- Permanently closes the air gallery in the back of a small valve block; all air to and from a pipette passes along this gallery.
- Datum: the block's flat rear face. The block is acetal.
- The face is about 10.5 × 41 mm, one end round and the other cut flat.
- The gallery in it is 7 mm wide, 37.5 mm long and 2.1 mm deep, with the same end shapes. Air enters and leaves through its floor, so a passage must stay open along it.
- At full stroke one valve's stem, 3.6 mm in diameter, comes through the floor at the centre of the round end's arc and stops 0.7 mm short of the block's face. It must not touch the cap.
- Housing ribs stand 1.55 mm behind the face and take the block's thrust through the cap: 18 N with both valve buttons pressed.
- Airtight at 30 kPa, suction or pressure, with no adjustment at the bench.
- Indoors, 10 to 40 °C.
- One per instrument, 20,000 instruments a year.

Acetal is hard to glue, but it welds well to itself, so the cap is moulded in acetal like the block and joined by ultrasonic welding.

The joint is a shear joint. A tongue on the cap is 7.4 mm wide at its root, 0.2 mm a side more than the gallery, and this part is 1.1 mm deep. As the cap is driven home, the excess melts into the gallery's wall and makes a continuous seal. The last 0.5 mm of the tongue is only 6.9 mm wide, so it drops in and centres the cap before welding starts.

A solid tongue would fill most of the gallery. It is hollowed to a rim about 0.85 mm thick at the tip, which leaves a passage 5.2 mm wide. The hollow reaches down to the plate, so the valve's stem clears the cap by 0.7 mm.

The plate behind is 1.5 mm thick and covers the block's face. That leaves 0.05 mm to the ribs, so the block hardly moves when a button is pressed.

The model, in build123d:

```python
"""Valve cap. As moulded: the tongue's tip finds the gallery, and its oversize root melts into the wall.

The block's rear face lies at x = 24; the tongue points to -x.
"""

from build123d import *

VALVES = [(0, 0), (4.5, -24)]  # x and z of the draw and the delivery valve
BLOCK_X = 24
OUTLET_Z = 8.5
BLOCK_W = 10.6
GALLERY_W = 7
SHEAR = 0.2
SHEAR_DEEP = 1.1


def gallery(wide, x, deep):
    """A drafted slot over both valves and the outlet to the pipette."""
    with BuildPart() as slot:
        with BuildSketch(Plane.YZ.offset(x)):
            SlotCenterPoint((0, (OUTLET_Z + VALVES[1][1]) / 2), (0, OUTLET_Z), wide)
            with Locations((0, OUTLET_Z + wide / 2 - 2)):
                Rectangle(12, 5, align=(Align.CENTER, Align.MIN), mode=Mode.SUBTRACT)
        extrude(amount=deep, taper=1)
    return slot.part


with BuildPart() as cap:
    add([gallery(GALLERY_W + 2 * SHEAR, BLOCK_X, -SHEAR_DEEP), gallery(GALLERY_W - 0.1, BLOCK_X, -SHEAR_DEEP - 0.5)])
    add(gallery(GALLERY_W - 1.8, BLOCK_X - 2, 2), mode=Mode.SUBTRACT)
    add(gallery(BLOCK_W, BLOCK_X, 1.5))

result = cap.part
```
